Each motor of a 13-inch quadcopter sits at the end of an arm. Two places are left-handed and two right-handed.

Datum: x along the arm from where its axis crosses the craft's centre line, at 55°; mm.

- Motor axis at x = 254.5, with M4 screws on circles of 25 to 30 and a can up to 60 across.
- Two plates clamp the root up to x = 25, with M3 screws at (14.6, −4.6) and (17.1, 7.5). The first also locates the arm.
- The opposite arm's root meets this one on the centre line.
- A screw head 5.7 across at (8.3, 14.7) must stay clear.
- Braces attach with M3 screws at x = 171.5 and 179.5, y = ±11.7.
- Thrust is 40 N, square to the arm. The motor may tilt 2° at most.
- Crashes and wet grass are normal. 12,000 a year.

Tilt decides the section. The free length is 230 mm, and in carbon-epoxy at 55 GPa a section of 15.5 × 8 mm tilts 40 × 230² / (2 × 55,000 × 661) = 0.029 rad, or 1.7°. At 7 mm thick it would be 2.5°. Stress at the clamp is only 56 MPa. The listed phenolic laminate is for fit samples and must not fly.

A flat arm turned over is its own mirror image, so one outline serves all four places. It is drilled and routed from sheet in one set-up, which keeps root, brace and motor holes in step.

The locating hole is 3.05 mm, the other M3 holes 3.2 mm. Two lands on the centre line butt against the opposite root and set the angle. The root's flank slants to leave about 2 mm round the screw head.

Lugs on both sides carry the brace holes. Four radial slots fit every motor circle. A pointed guard reaches 40 mm past the motor axis, 10 mm beyond the largest can.

The model, in CadQuery:

```python
"""Arm. One shape for all four; two are turned over."""

import math
import cadquery as cq

ARM_T = 8
M3_HOLE = 3.2
PILOT_HOLE = 3.05  # the arm sits closely on its long root screw
ARM_ANGLE, ARM_START, ARM_LENGTH, ARM_W = 55, 22.5, 254.5, 15.5
SHAFT_HOLE = 8
MOTOR_CIRCLES, MOTOR_SLOT_W = (25, 30), 4.2  # M4 motor screws on circles of 25 to 30
LUG_X = ARM_LENGTH - 79
LUG_PITCH, LUG_SPAN = 8, 23.4
MOTOR_PAD_EDGE = [(41.3, 0, 2), (29, 9.3, 60), (16, 13.3, 2), (12.3, 16.5, 3), (5.8, 15, 3), (3, 12, 2),
                  (-3, 12, 2), (-5.8, 15, 3), (-12, 16.5, 3), (-22, ARM_W / 2, 12)]  # from the motor axis
GUARD_WINDOW = [(31, 0, 1.7), (28, 3.4, 1.7), (18.3, 5.5, 1.7), (13.5, 0, 1.7)]  # from the motor axis
LUG_EDGE = [(13.5, ARM_W / 2, 2), (8, 15.5, 3), (-8, 15.5, 3), (-13.5, ARM_W / 2, 2)]  # from the lug's middle
SHANK_STARTS = (24, ARM_W / 2, 3), (18, -ARM_W / 2, 3)  # where the outer and the inner flank leave the root
ROOT_EDGE = [(21.5, 21, 4), (21, 14, 3), (12.5, 5.5, 2), (12.5, 0, 1), (20.5, 0, 1), (20.5, 6, 2), (28.5, 6, 2), (28.5, 0, 1), (36, 0, 1), (38.5, 4, 3)]
INNER_POST = (34.6, 9.3)
OUTER_ROOT = (26.2, 18.3)
COS, SIN = math.cos(math.radians(ARM_ANGLE)), math.sin(math.radians(ARM_ANGLE))


def frame_to_arm(x, y):
    return (x - ARM_START) * COS + y * SIN, y * COS - (x - ARM_START) * SIN


def shifted(corners, dx):
    return [(x + dx, y, r) for x, y, r in corners]


def mirrored_y(corners):
    """The -y side of an edge, in the order that carries it on."""
    return [(x, -y, r) for x, y, r in reversed(corners) if y]


def outline(corners):
    """The sketch inside corners (x, y, radius), which run anticlockwise."""
    points = [(x, y) for x, y, _ in corners]
    sketch = cq.Sketch().polygon(points + points[:1])
    for x, y, radius in corners:
        sketch = sketch.reset().vertices(cq.selectors.NearestToPointSelector((x, y, 0))).fillet(radius)
    return sketch.reset()


def symmetric(corners):
    return outline(corners + mirrored_y(corners))


flank = shifted(MOTOR_PAD_EDGE, ARM_LENGTH) + shifted(LUG_EDGE, LUG_X)
root = [SHANK_STARTS[0], *[(*frame_to_arm(x, y), r) for x, y, r in ROOT_EDGE], SHANK_STARTS[1]]
slot_travel = (MOTOR_CIRCLES[1] - MOTOR_CIRCLES[0]) / 2

window = cq.Workplane("XY").placeSketch(symmetric(shifted(GUARD_WINDOW, ARM_LENGTH))).extrude(ARM_T)
arm = (
    cq.Workplane("XY")
    .placeSketch(outline(flank + root + mirrored_y(flank)))
    .extrude(ARM_T)
    .cut(window)
)
arm = (
    arm.faces(">Z").workplane(origin=(ARM_LENGTH, 0, 0))
    .circle(SHAFT_HOLE / 2)
    .polarArray(sum(MOTOR_CIRCLES) / 4, 45, 360, 4)
    .slot2D(slot_travel + MOTOR_SLOT_W, MOTOR_SLOT_W)
    .cutThruAll()
)
arm = (
    arm.faces(">Z").workplane(origin=(LUG_X, 0, 0))
    .rarray(LUG_PITCH, LUG_SPAN, 2, 2)
    .hole(M3_HOLE)
)
arm = (
    arm.faces(">Z").workplane(origin=(0, 0, 0))
    .pushPoints([frame_to_arm(*OUTER_ROOT)])
    .hole(M3_HOLE)
)
arm = (
    arm.faces(">Z").workplane(origin=(0, 0, 0))
    .pushPoints([frame_to_arm(*INNER_POST)])
    .hole(PILOT_HOLE)
)

result = arm
```
